On each end of a shredder's rotor shaft a lock nut pulls cutters, spacers, seal sleeve and bearing tight. The nut can't reach the bearing, so I need a piece between them that passes on its pull squarely. It turns with the shaft at 15 rpm, in grease, and must stay tight through cutting shocks.

Measure outward from the outer face of the bearing's inner ring:
- the ground seat, 120.035 across, ends at 2.5 on one shaft end and 3.5 on the other
- an undercut follows; the M120 x 2 thread starts at 7.5 or 8.5
- full thread ends at 34.5 or 35.5.

The nut is 24 wide and its pressing face is 142 across. The bearing's inner ring is 149 across at its face, and the cage runs outside that. The piece has to slide on over the seat by hand. We use 160 a year.

The nut's thread begins up to 8.5 mm beyond the bearing, and the ground seat in between is too large for the nut to pass. A plain ring 10 thick bridges this. The nut then starts wholly on the thread and ends at 34, just inside the 34.5 of full thread on the shorter end. A ring 1 mm thicker would push it onto the end chamfer.

The outside is 145: more than the nut's 142 face, so that all of it bears, and less than the inner ring's 149, so that the collar can't touch the cage. The bore is 120.085, which slides over the seat with 0.05 of play and still keeps the ring central.

It is turned from C45 tube in two chuckings, which wastes little on a ring this thin. Both faces are then ground parallel, because a wedge-shaped collar would tilt the nut and load the bearing ring on one side. The edges have 0.5 chamfers.

The part in build123d (millimetres):

```python
"""Thrust collar."""

from build123d import *

COLLAR_D, COLLAR_T = 145, 10
SLIDE_FIT = 0.05
BEARING_BORE = 120
JOURNAL_D = BEARING_BORE + 0.035  # n6, so that the inner rings don't creep under the cutting shocks
SLEEVE_BORE = JOURNAL_D + SLIDE_FIT


def outline(points, plane=Plane.XY):
    with BuildSketch(plane) as sketch:
        with BuildLine():
            Polyline(*points, close=True)
        make_face()
    return sketch.sketch


def half_section(profile):
    """Through (diameter, z) points; a corner may go on with fillet or chamfer and its size."""
    with BuildSketch(Plane.XZ) as section:
        add(outline([(d / 2, z) for d, z, *_ in profile]))
        for d, z, *eased in profile:
            if eased:
                ease, size = eased
                ease(section.vertices().sort_by_distance((d / 2, z))[0], size)
    return section.sketch


def turned(profile, mode=Mode.ADD):
    revolve(half_section(profile), Axis.Z, mode=mode)


outside = COLLAR_D
bore = SLEEVE_BORE
t = COLLAR_T
edge = 0.5

with BuildPart() as piece:
    turned([(d, z, chamfer, edge) for d, z in ((bore, 0), (outside, 0), (outside, t), (bore, t))])

result = piece.part
```
